- Job: the foot of a desktop robot arm. It joins suction cups, the arm's column and the electronics.
- Datum: the arm's vertical turning axis, x towards the controller, in mm.
- Six cups of Ø40 with M4 studs and Ø14 hubs, underneath: (-47.5, ±58), (194.5, ±58), (73.5, ±47).
- Column: four M3 standoffs on a Ø99.5 circle, at 45° to x.
- Controller: four M3 standoffs at x 119 and 168, y -2 and 56.
- Step-down module: two M3 posts at (74, 1) and (60, 43).
- Load: the arm tilts its column with 1.3 N m in any direction.
- Room: 320 x 180 on the desk, cups included.
- Indoors, carried about by pupils.
- 1,000 a year.

Everything bolts to one plane, so a flat plate is enough: 5052-H32 aluminium, 2 mm, laser-cut with all its holes, tumbled and anodised for handling.

The arm's 1.3 N m bends the plate across its 143 mm waist. Less two screw holes, the section gives 1300 / (136 × 2² / 6) = 14 MPa, far below the yield of about 190 MPa.

The outline is 275 x 160 mm. Each corner is a lobe of 25 mm radius, which leaves 16 mm from the cup's stud to the edge, so the 14 mm hub is fully backed and no sharp corner meets a hand. Between the lobes the sides draw in to 143 mm and the ends to 260 mm. The corner cups' rims pass the ends by 3.5 mm, which makes 282 mm over all.

Cup holes are 4.5 mm and the others 3.4 mm, so standoffs can be shifted a little before tightening. Eight spare 3.4 mm holes are cut in the same pass.

The model, in OpenSCAD:

```openscad
// Base plate.

$fn = 96;

SHEET = 2;
M3 = 3;
M3_HOLE = 3.4;
M4_HOLE = 4.5;
PLATE_L = 275;
PLATE_W = 160;
PLATE_X = 73.5;  // its middle behind the turntable's axis
LOBE_R = 25;
WAIST_L = 260;
WAIST_W = 143;
SIDE_R = 200;
CUP_X = 121;
CUP_Y = 58;
CUP_MID_Y = 47;
SPARE_X = 19;
SPARE_Y = 34;
SPARE_HOLES = [[85.5, -8.5], [173.5, -8.5], [128, 50], [134.5, 50]];
RACE_D = 95;
RACE_PLAY = 0.75;  // gap between the column's bearing, RACE_D across, and the M3 screws round it, which share the standoffs' circle
OUTER_PCD = RACE_D + M3 + 2 * RACE_PLAY;
OUTER_ANGLE = 45;
BOARD_PITCH = [49, 58];  // Raspberry Pi hole pattern
BOARD_X = 143.5;
BOARD_Y = 27;
BUCK_AT = [67, 22];
BUCK_HOLE = [7, -21];
ARC_STEPS = 48;

function polar(r, angle) = r * [cos(angle), sin(angle)];

// Four places on a circle.
function four(pcd, start = 0) = [for (k = [0:3]) polar(pcd / 2, start + 90 * k)];

// The corners of a rectangle about (x, y).
function corners(dx, dy, x = 0, y = 0) =
    [for (i = [-1, 1], j = [-1, 1]) [x + i * dx / 2, y + j * dy / 2]];

// Points on an arc about c, without its last one.
function arc(c, r, from, to) =
    [for (i = [0:ARC_STEPS - 1]) c + polar(r, from + (to - from) * i / ARC_STEPS)];

// The direction from a to b.
function heading(a, b) = atan2(b[1] - a[1], b[0] - a[0]);

CUPS = concat(corners(2 * CUP_X, 2 * CUP_Y, PLATE_X),
              [[PLATE_X, -CUP_MID_Y], [PLATE_X, CUP_MID_Y]]);
POSTS = four(OUTER_PCD, OUTER_ANGLE);
BOARD_POSTS = corners(BOARD_PITCH[0], BOARD_PITCH[1], BOARD_X, BOARD_Y);
CUBES = [for (s = [1, -1]) BUCK_AT + s * BUCK_HOLE];

// Round holes, to be cut from the outline.
module holes(places, d) {
    for (p = places)
        translate(p) circle(d = d);
}

lobe = [PLATE_L / 2 - LOBE_R, PLATE_W / 2 - LOBE_R];
rise = WAIST_W / 2 + SIDE_R - lobe[1];
side = [lobe[0] - sqrt(pow(SIDE_R + LOBE_R, 2) - pow(rise, 2)), WAIST_W / 2 + SIDE_R];
dent = WAIST_L / 2 - lobe[0];
end_r = (pow(lobe[1], 2) + pow(dent, 2) - pow(LOBE_R, 2)) / (2 * (LOBE_R - dent));
end = [WAIST_L / 2 + end_r, 0];

module outline() {
    quarter = concat(
        arc(side, SIDE_R, -90, heading(side, lobe)),
        arc(lobe, LOBE_R, heading(lobe, side), heading(lobe, end)),
        arc(end, end_r, heading(end, lobe), 180),
        [[WAIST_L / 2, 0]]
    );
    half = concat(
        quarter,
        [for (i = [len(quarter) - 2:-1:0]) [quarter[i][0], -quarter[i][1]]]
    );
    polygon(concat(
        half,
        [for (i = [len(half) - 1:-1:0]) [-half[i][0], half[i][1]]]
    ));
}

module plate() {
    linear_extrude(height = SHEET)
        difference() {
            translate([PLATE_X, 0]) outline();
            holes(CUPS, M4_HOLE);
            holes(concat(POSTS, BOARD_POSTS, CUBES, SPARE_HOLES,
                         corners(2 * SPARE_X, 2 * SPARE_Y)), M3_HOLE);
        }
}

plate();
```
